Please design the upright side plate of a guided vehicle's base. There are two in each vehicle, 120 a year.

Datum: the floor under the drive axle; y runs lengthwise, z up.
- A top plate lies at z 161.65. A floor plate's upper face is at z 26.76, out to y ±387.
- Castor beams, 84 wide, cross under the plate at y ±435, with their tops at z 109.53.
- A 28.575 bar for the wheel arms crosses at y −150, z 75.
- A 60 mm square motor passes through at y 0, z 75. Its plugs reach 45 above its axis, and it moves 13 down and 10.5 up.
- Cable grommets: 44 at y −250, z 128; 26 at y 445, z 134; 20 at y ±488, z 138. M4 cable clips at y −110, 110 and 330, z 121.
- The skirts' inner faces are at y ±537. Each end takes a 1,000 N push from there, at z 45.
- Cross plates, 6.35 thick, are welded to the inner face at y −180 and 372, from the floor plate to the top plate. Skirt stays, 25.4 square tubes, are welded to the outer face at y ±210, z 57. The plate must be solid at these welds.

Dry indoor use.

The plate ties top, floor and castor beams into one box, and everything on it is a flat outline with holes. So it is laser cut from 6.35 mm S235, which welds well, and the M4 holes are tapped afterwards.

The main part fills the 134.9 mm between the two plates. Past y ±380 the lower edge steps up to z 109.53 and rests on the castor beams. Beyond them each end reaches down to z 40, 1 mm behind the skirt. A push of 1,000 N at z 45 bends this leg where it is 56 mm wide: 64,500 / 3,320 = 19 MPa.

The motor opening is 90 mm wide and runs down to the floor plate, so the motor can be brought in from the side with its arm. It ends at z 140, 9.5 mm above the plugs at full rise. Only 21.65 mm of web remains over it; the welded top and floor plates carry the load past. The pivot hole has 0.4 mm of play for the weld. Two windows of 100 × 60 mm save 0.6 kg.

CAD program (build123d, mm):

```python
"""Web, drawn lying flat: x here is the brief's y, y here is its z, and the thickness is centred on z = 0."""

from functools import cache
from build123d import *

PLATE_5 = 4.76
PLATE_6 = 6.35
PLATE_10 = 9.53
CLIP_HX = 16
HALF_L = 540
BASE_Z = 168
UNDER_Z = BASE_Z - PLATE_6
FLOOR_Z = 22
FLOOR_TOP = FLOOR_Z + PLATE_5
WEB_DEEP = 380
WEB_PORTS = ((-250, 128, 44), (445, 134, 26))
PROW_Y, PROW_Z, PROW_W, PROW_PORT = HALF_L - 4, (40, 130), 28, (488, 138, 20)  # both ends of each web reach down to 1 behind the skirt, and take a push on the bumper
MOTOR_WINDOW, WEB_CLIPS, WEB_WINDOW, WEB_WINDOWS = (90, 140), ((-110, 110, 330), 137), (100, 60, 15), ((130, 76), (290, 76))
CASTOR_Y = 435
CASTOR_H = 100
BEAM_W = 84
BEAM_TOP = CASTOR_H + PLATE_10
WHEEL_D = 150
AXLE_Z = WHEEL_D / 2
PIVOT_Y = -150
PIVOT_BAR = 28.575
SIDES = (-1, 1)
CUT = Mode.SUBTRACT


def holes(d, spots):
    """Round holes in the sketch at hand."""
    with Locations(*spots):
        Circle(d / 2, mode=CUT)


@cache
def make_web():
    prow = [(CASTOR_Y + BEAM_W / 2 + 3, BEAM_TOP), (PROW_Y - PROW_W, PROW_Z[0]), (PROW_Y, PROW_Z[0]), (PROW_Y, PROW_Z[1]), (PROW_Y - PROW_W, UNDER_Z)]
    half = [(WEB_DEEP, FLOOR_TOP), (WEB_DEEP, BEAM_TOP), *prow]
    with BuildPart() as web:
        with BuildSketch():
            Polygon(*half, *[(-y, z) for y, z in half[::-1]], align=None)
            RectangleRounded(MOTOR_WINDOW[0], 2 * MOTOR_WINDOW[1], 15, mode=CUT)
            with Locations(*WEB_WINDOWS):
                RectangleRounded(*WEB_WINDOW, mode=CUT)
            holes(PIVOT_BAR + 0.4, [(PIVOT_Y, AXLE_Z)])
            for y, z, d in WEB_PORTS:
                holes(d, [(y, z)])
            holes(PROW_PORT[2], [(s * PROW_PORT[0], PROW_PORT[1]) for s in SIDES])
            holes(4, [(y, WEB_CLIPS[1] - CLIP_HX) for y in WEB_CLIPS[0]])
        extrude(amount=PLATE_6 / 2, both=True)
    return web.part


result = make_web()
```
